- Holds a micro servo, shaft up, just ahead of a robot's deck, to turn a distance sensor.
- Datum: centre of the servo's case, x along the case, y to the rear.
- Servo: case 22.2 × 11.8 mm, though some makes reach 23 × 12.2 mm. It hangs 15.9 mm below its ears. The ears span 32.2 mm, with holes for M2 at (±14, 0).
- The servo's lead, flat and 3.6 × 1.2 mm, leaves one end of the case low down and must pass through with it.
- Deck: 2 mm plate with 4.2 mm holes on an 8 mm grid. It ends at y = 16; M4 screws at (±12, 20).
- Stall torque 0.18 N m; the head weighs under 0.5 N.
- One per robot, 2,000 a year.

The case has to drop through the plate while the ears rest on it, so the plate is a frame round a window. I make the window 24.4 × 12.8 mm. With the case held to one end, the lead passes at the other, and the ears cover the gap afterwards.

The ear holes are tapped M2 in the plate, which saves two tiny nuts underneath. At stall each screw takes 180 / 28 = 6.4 N. The land between thread and window is only 0.8 mm, so these screws must be tightened gently.

The servo's centre overhangs the deck by 16 mm with almost no weight, and 2 mm 6061 is stiff enough. At 34 × 40 mm the plate supports the full length of the ears. Three rows of four 4.2 mm holes, 8 mm apart in each row, take the deck screws and leave spares for pupils.

It is laser cut, with the ear holes drilled and tapped in a jig.

The part in CadQuery (millimetres):

```python
"""Servo plate. The origin is the middle of its underside, 4 mm behind the centre of the servo's case; y points to the rear."""

import cadquery as cq

GRID = 8
HOLE = 4.2
SHEET = 2
CORNER = 2
M2 = 2
SERVO_PLATE_W, SERVO_PLATE_L, SERVO_PLATE_ROWS = 34, 40, (2 * GRID, GRID, -2 * GRID)
SERVO_Y_ON_PLATE = -4
SERVO_WINDOW = 24.4, 12.8  # passes a case of up to 23 x 12.2 with its lead laid down its end; the ears cover the gaps
EAR_HOLES = 28


def spread(count, pitch):
    """Places at an even pitch, centred on zero."""
    return [(k - (count - 1) / 2) * pitch for k in range(count)]


def servo_plate_blank():
    window = (
        cq.Workplane("XY")
        .box(*SERVO_WINDOW, SHEET, centered=(True, True, False))
        .edges("|Z")
        .fillet(0.5)
        .translate((0, SERVO_Y_ON_PLATE, 0))
    )
    return (
        cq.Workplane("XY")
        .box(SERVO_PLATE_W, SERVO_PLATE_L, SHEET, centered=(True, True, False))
        .edges("|Z")
        .fillet(CORNER)
        .faces(">Z")
        .workplane(origin=(0, 0, 0))
        .pushPoints([(x, y) for y in SERVO_PLATE_ROWS for x in spread(4, GRID)])
        .hole(HOLE)
        .cut(window)
    )


result = (
    servo_plate_blank()
    .faces(">Z")
    .workplane(origin=(0, 0, 0))
    .pushPoints([(x, SERVO_Y_ON_PLATE) for x in spread(2, EAR_HOLES)])
    .hole(M2)
)
```
